Two a year are needed of the rear half of a desk robot's hollow body, which closes once and for good. The datum is the middle of the bottom edge in the seam plane, x across and z up. The ABS front half is a trapezoid 102 mm wide below, 63 above and 94 high. It has 3.8 mm holes, 5 deep, at x ±45.5, z 4.5 and x ±37.6, z 47, and 0.8 mm ledges inside its side walls at z 16 and 61.5, which face forward 3.7 mm past the seam. Centred in the seam plane are a 24 mm ball at z 12 and 22 mm balls at z 86.1 and at x ±27.4, z 81. Their stems leave down, up and square to the sides through openings of 15.9 × 18, 15.8 and 18 mm. This half presses them forward with about 22, 15 and 12 N, although sizes scatter by 0.3 mm. The body leans 9° about the lower ball, over tracks 13.8 mm below that ball's centre.

With 0.3 mm of scatter a rigid seat can't give a steady force, so soft silicone pads do the pressing. Each pad is 8 mm square and 6 high, in a pocket of 7.6 × 12 that grips it one way and lets it bulge the other. The pocket depths squeeze the pads by 1.4, 1.2 and 1 mm.

The shell is ABS, printed on its back so that pockets and pegs face up. Walls and panel are 2 mm, and a low cross of ribs stiffens the panel. Pegs of 3.6 locate the halves.

Four hooks rise from the panel and hold the pads' force until the seam is clamped and welded with acetone. They catch 4 past the seam and the ledges lie at 3.7, so the pads keep the seam 0.3 open until the clamps shut it; it must stay clamped while the weld hardens. At 2.2 thick and 21 long they bend by 0.6, a strain of 1.5 × 2.2 × 0.6 / 21² = 0.45 %. The ball cups end 1.5 short of the seam, so acetone doesn't wick to the balls. A ramp under the rear edge, 1.4 high and 7 long, just clears the tracks at full lean. It thins the bottom wall to 1 mm where that meets the panel.

The part in CadQuery (millimetres):

```python
"""Torso back."""

from math import atan, degrees, radians, sqrt, tan
import cadquery as cq

WALL, CUP_WALL = 2, 2
RIB, RIB_HEIGHT = 1.1, 4
PLAY = 0.2  # across a peg or key that is welded in
LEAD_IN = 0.4
EDGE, SEAM = 0.5, 0.2
CORNER = 1
PEG_D, PEG_LENGTH, BOSS = 3.6, 4, 7.4
HOOK_WIDTH, HOOK_REACH, HOOK_NOSE = 10, 4, 3  # the catch lies so far past the seam
BARB = 0.8  # on the hook and on its ledge; they overlap by this less PLAY
TORSO_HOOK = 2.2
DRY = 3  # the weld, and any seat, end so far from where a ball crosses the seam
DRY_GAP, MOAT = 0.4, 1.5  # the back half falls short of the seam: its wall beside a mouth, and its cups
PAD_HEIGHT = 6
PAD_POCKET = (7.6, 12)  # it grips the pad one way, and lets it bulge the other
PAD_FOOT, PAD_STEP = 9.6, 1  # a low step at each end of its floor keeps the pad in the middle
WAIST_SQUEEZE, NECK_SQUEEZE, SHOULDER_SQUEEZE = 1.4, 1.2, 1  # about 22, 15 and 12 N, which hold 175, 110 and 90 N mm
SEAT_PROUD = 0.3  # the rest of a socket is so far off the ball
WAIST_BALL_D = 24
WAIST_DEPTH = 12  # ball centre above the torso's bottom
WAIST_MOUTH = (15.9, 18)  # narrower across, so that the post stops the torso before it pinches a track on its brace
TORSO_BOTTOM, TORSO_TOP, TORSO_HEIGHT, TORSO_DEPTH = 102, 63, 94, 38
TORSO_SLANT = degrees(atan((TORSO_BOTTOM - TORSO_TOP) / 2 / TORSO_HEIGHT))
TORSO_PEGS = [(side * x, z) for side in (-1, 1) for x, z in ((45.5, 4.5), (37.6, TORSO_HEIGHT / 2))]
TORSO_HOOKS = (16, 61.5)  # heights on each side wall
RAMP = (1.4, 7)  # under chest and back, high and long: it clears the tracks at full lean, and leads their ribs in
BALL_D = 22
NECK_DEPTH = 7.9
NECK_MOUTH = 15.8
SHOULDER_X, SHOULDER_Z, SHOULDER_MOUTH = 27.4, 81, 18
TORSO_SOCKETS = [
    ((0, WAIST_DEPTH), 180, WAIST_BALL_D, WAIST_MOUTH, WAIST_SQUEEZE),
    ((0, TORSO_HEIGHT - NECK_DEPTH), 0, BALL_D, (NECK_MOUTH,) * 2, NECK_SQUEEZE),
    *[((side * SHOULDER_X, SHOULDER_Z), side * (90 - TORSO_SLANT), BALL_D, (SHOULDER_MOUTH,) * 2, SHOULDER_SQUEEZE) for side in (-1, 1)],
]


def trapezoid(bottom, top, height):
    """The outline of the torso, with sharp corners."""
    return (
        cq.Workplane("XZ")
        .polyline([(-bottom / 2, 0), (bottom / 2, 0), (top / 2, height), (-top / 2, height)])
        .close()
    )


def inside(depth):
    """The room within the walls, from the seam to so far behind it."""
    return trapezoid(TORSO_BOTTOM, TORSO_TOP, TORSO_HEIGHT).offset2D(-WALL).extrude(-depth)


def bosses(depth):
    """The blocks that carry the pegs."""
    return cq.Workplane("XZ").pushPoints(TORSO_PEGS).rect(BOSS, BOSS).extrude(-depth)


def socket(d, mouth, squeeze):
    """The room for a ball whose rod leaves along z, with a pocket for its pad along y.
    Toward the back it is a cone that prints unsupported."""
    r, free = d / 2, d / 2 + SEAT_PROUD
    knee = free * sqrt(0.5)
    floor = r - squeeze + PAD_HEIGHT
    room = (
        cq.Workplane("ZY")
        .moveTo(0, -free)
        .threePointArc((free, 0), (knee, knee))
        .lineTo(2 * knee - free, free)
        .lineTo(0, free)
        .close()
        .revolve(360, (0, 0, 0), (0, 1, 0))
    )
    on_seam = (True, False, True)
    room = room.union(cq.Workplane("XY").box(PAD_POCKET[1], floor - PAD_STEP, PAD_POCKET[0], centered=on_seam))
    room = room.union(cq.Workplane("XY").box(PAD_FOOT, floor, PAD_POCKET[0], centered=on_seam))
    if mouth[0] == mouth[1]:
        rod = cq.Workplane("XY").circle(mouth[0] / 2).extrude(d)
    else:
        rod = cq.Workplane("XY").ellipse(mouth[0] / 2, mouth[1] / 2).extrude(d)
    return room.union(rod)


def latch(hollow, thick):
    """Inside a side wall, with z outward: the back half's hook, which rises from its panel."""
    face = -WALL - BARB - PLAY
    nose = -HOOK_REACH - HOOK_NOSE
    return (
        cq.Workplane("YZ")
        .polyline([
            (-HOOK_REACH, face), (-HOOK_REACH, face + BARB), (-HOOK_REACH - LEAD_IN, face + BARB), (nose, face), (nose, face - thick),
            (hollow - CORNER, face - thick), (hollow, face - thick - CORNER), (hollow, face),
        ])
        .close()
        .extrude(HOOK_WIDTH / 2, both=True)
    )


# Half of the torso, with its seam at y = 0 and the front toward -y
depth = TORSO_DEPTH / 2
hollow = depth - WALL

shell = (
    trapezoid(TORSO_BOTTOM, TORSO_TOP, TORSO_HEIGHT)
    .extrude(-depth)
    .edges("|Y").fillet(CORNER)
    .faces(">Y").edges().chamfer(EDGE)
    .faces("<Y").edges().chamfer(SEAM)
)
ramp = (
    cq.Workplane("YZ")
    .polyline([(depth - RAMP[1], 0), (depth, 0), (depth, RAMP[0])])
    .close()
    .extrude(TORSO_BOTTOM, both=True)
)
shell = shell.cut(ramp)

# all but the wall, the cups and the bosses
room = inside(hollow).cut(bosses(hollow))
for (x, z), _, d, *_ in TORSO_SOCKETS:
    width = d + 2 * CUP_WALL
    cup = (
        cq.Workplane("XZ", origin=(x, 0, z))
        .rect(width, width)
        .extrude(-hollow)
        .edges("|Y").chamfer(width * (1 - sqrt(0.5)))  # a regular octagon
    )
    room = room.cut(cup)
shell = shell.cut(room)

# a low cross stiffens the panel
cross = (
    cq.Workplane("XZ", origin=(0, hollow, TORSO_HEIGHT / 2))
    .rect(RIB, TORSO_HEIGHT)
    .extrude(RIB_HEIGHT)
    .union(
        cq.Workplane("XZ", origin=(0, hollow, TORSO_HEIGHT / 2))
        .rect(TORSO_BOTTOM, RIB)
        .extrude(RIB_HEIGHT)
    )
    .intersect(inside(hollow))
)
shell = shell.union(cross)

pegs = cq.Workplane("XZ").pushPoints(TORSO_PEGS).circle(PEG_D / 2).extrude(PEG_LENGTH)
shell = shell.union(pegs).faces("<Y").edges().chamfer(LEAD_IN)

# acetone wicks along the tight land only, and stops at these steps
shell = shell.cut(inside(MOAT).cut(bosses(MOAT)))
for (x, z), _, d, *_ in TORSO_SOCKETS:
    shell = shell.cut(cq.Workplane("XZ", origin=(x, 0, z)).circle(d / 2 + SEAT_PROUD + DRY).extrude(-DRY_GAP))

for (x, z), angle, d, mouth, squeeze in TORSO_SOCKETS:
    shell = shell.cut(socket(d, mouth, squeeze).rotate((0, 0, 0), (0, 1, 0), angle).translate((x, 0, z)))

for side in (-1, 1):
    for z in TORSO_HOOKS:
        x = side * (TORSO_BOTTOM / 2 - z * tan(radians(TORSO_SLANT)))
        hook = latch(hollow, TORSO_HOOK).rotate((0, 0, 0), (0, 1, 0), side * (90 - TORSO_SLANT))
        shell = shell.union(hook.translate((x, 0, z)))

result = shell
```
